At the tail of a driverless truck, a gap runs up the right side between the rear hood and the steel side plate. It needs a cover that shapes the corner and hides the ballast.

- Datum: truck's centre plane, floor level, rear edge of the side plate.
- Side plate: outer face 410 from the centre.
- Hood and skirt end 376 from the centre. The skirt's edge stands 118 behind the datum, up to a height of 258. Above it the hood's edge stands about 106 behind up to 410 high, then 94 at 500, 68 at 700 and 44 at 820.
- Ballast reaches 393 out and 64 back.
- Two welded tabs with M6 threads, outer faces at 402, lie 28 behind the datum, 204 and 728 high.
- Close from 50 mm above the floor to the hood's top.
- It is knocked by shoes and pallets, and comes off for repairs.
- 300 a year, indoors; no tool over €40,000.

The cover is about 840 mm tall but only 28 deep. Vacuum forming suits that: one cheap tool, and at 300 a year a mould of this length wouldn't pay. I use 3 mm ABS in the truck's red, so that scratches don't show a different colour.

The flat lies 405 from the centre, on the tabs and 5 mm inside the side plate, so passing pallets hit steel first. From there facets fall to a rim that follows skirt and hood. It stands 118 behind the datum beside the skirt and steps forward to 106 between 252 and 264 high. From 410 up it leans forward by 7°, and from 670 by 11.5°, to a top that slopes with the hood's, 890 high at the side plate. The facets fall toward the rim over runs of 14 to 66 mm, so the sheet leaves its tool easily. The short runs lie high up, where the flat must still reach the upper tab. For the same reason the ridges have radii of only 10 mm, still three times the sheet's thickness. The folds at the step are shallow, and forming rounds them.

The rim is trimmed 1 mm clear of skirt, hood and side plate. Two 9 mm holes take steel collars, so the screws don't crush the plastic.

A plainer rim, flush with the skirt and straight up to 520, would stand 12 to 24 mm proud of the hood's face and leave a slot 3 to 12 mm wide along the hood's edge, open to the ballast. This one stands 106 behind the datum at 410 high, 95 at 500, 68 at 700 and 44 at 820, and nowhere more than 3 mm off the hood's face. Cut at a slant, the sheet's edge is at least 3.4 mm thick there, so it still covers the hood's edge, and only the 1 mm of trimming clearance stays open.

The ballast stays clear too. Where it reaches 64 back, the trim's inner face lies 397 from the centre, 4 mm outside it. Above 520 the ballast leans forward as well, to 22 back at its top, 765 high.

The part in FreeCAD (millimetres):

```python
"""Right trim. x runs out from the truck's centre plane, y forward and z up from the floor; y = 0 lies 40 in front of the side plate's rear edge."""

import FreeCAD as App
import Part
from FreeCAD import Vector
from math import cos, radians, sin, tan

CLEAR = {3: 3.4, 4: 4.5, 5: 5.5, 6: 6.6, 8: 9, 10: 11, 12: 13.5, 16: 17.5, 20: 22}
HALF = 410
BOTTOM = 50
SEAM = -40
SKIRT_Y = -268
COVER_HALF = 376  # hood and skirt end here, 1 mm short of the trim
TRIM_SCREW_Y, TRIM_SCREW_Z = -68, (204, 728)
SLOPE = 9.6
DECK_Z0 = 897
DECK_KNEE = 300
DECK_TOP = DECK_Z0 + DECK_KNEE * tan(radians(SLOPE))
TRIM_X, TRIM_T, TRIM_R = 405, 3, 10
# Each facet: a point (y, z) on the rim, the rim's lean, and the run over which the facet drops
HOOD_FACETS = [((-146, 410), 0, 50), ((-146, 410), 7, 20), ((-108, 700), 11.5, 14), ((0, DECK_Z0), 90 - SLOPE, 24)]  # follow the hood's edge and top
SKIRT_FACETS = [((-158, 252), 0, 66), ((-158, 252), 45, 28)]  # flush with the skirt, then a step forward to the hood
LEFT = Vector(-1, 0, 0)


def bore(body, d, depth, way, *points):
    """Holes that start at the points and run along way."""
    for point in points:
        body = body.cut(Part.makeCylinder(d / 2, depth, Vector(*point), way))
    return body


def block(x0, x1, y0, y1, z0, z1):
    return Part.makeBox(x1 - x0, y1 - y0, z1 - z0, Vector(x0, y0, z0))


def cut_facets(body, facets, wall):
    """Cuts a body back to facets that rise from the rim to the flat of the side."""
    rise = TRIM_X - COVER_HALF - 1
    for at, lean, run in facets:
        outward = Vector(run, -rise * cos(radians(lean)), rise * sin(radians(lean)))
        outward.normalize()
        point = Vector(COVER_HALF + 1, *at) - outward * wall
        body = body.cut(Part.makeCylinder(2000, 2000, point, outward))
    return body


def trim_body(wall):
    """The right trim's outside, or with its wall the room within: facets that rise from the rim beside hood and skirt to the flat of the side. It runs on past the trim line."""
    body = block(COVER_HALF - 12, TRIM_X - wall, SKIRT_Y, 20, -10, 1000)
    body = cut_facets(body, HOOD_FACETS, wall)
    edges = [e for e in body.Edges if e.CenterOfMass.x > COVER_HALF - 11 and e.CenterOfMass.y < 19 and e.CenterOfMass.z > -9]
    body = body.makeFillet(TRIM_R - wall, edges)
    # beside the skirt, the rim stands further back; the rest of this block lies within the body
    skirt = block(COVER_HALF - 6, TRIM_X - 5 - wall, SKIRT_Y, -90, 0, 400)
    skirt = cut_facets(skirt, SKIRT_FACETS, wall)
    return body.fuse(skirt).removeSplitter()


def make_right_trim():
    trim = trim_body(0).cut(trim_body(TRIM_T))
    trim = trim.common(block(COVER_HALF + 1, HALF, SKIRT_Y, SEAM - 1, BOTTOM, DECK_TOP))
    trim = bore(trim, CLEAR[8], 10, LEFT, *[(TRIM_X, TRIM_SCREW_Y, z) for z in TRIM_SCREW_Z])
    return trim.removeSplitter()


result = make_right_trim()
Part.show(result)
```
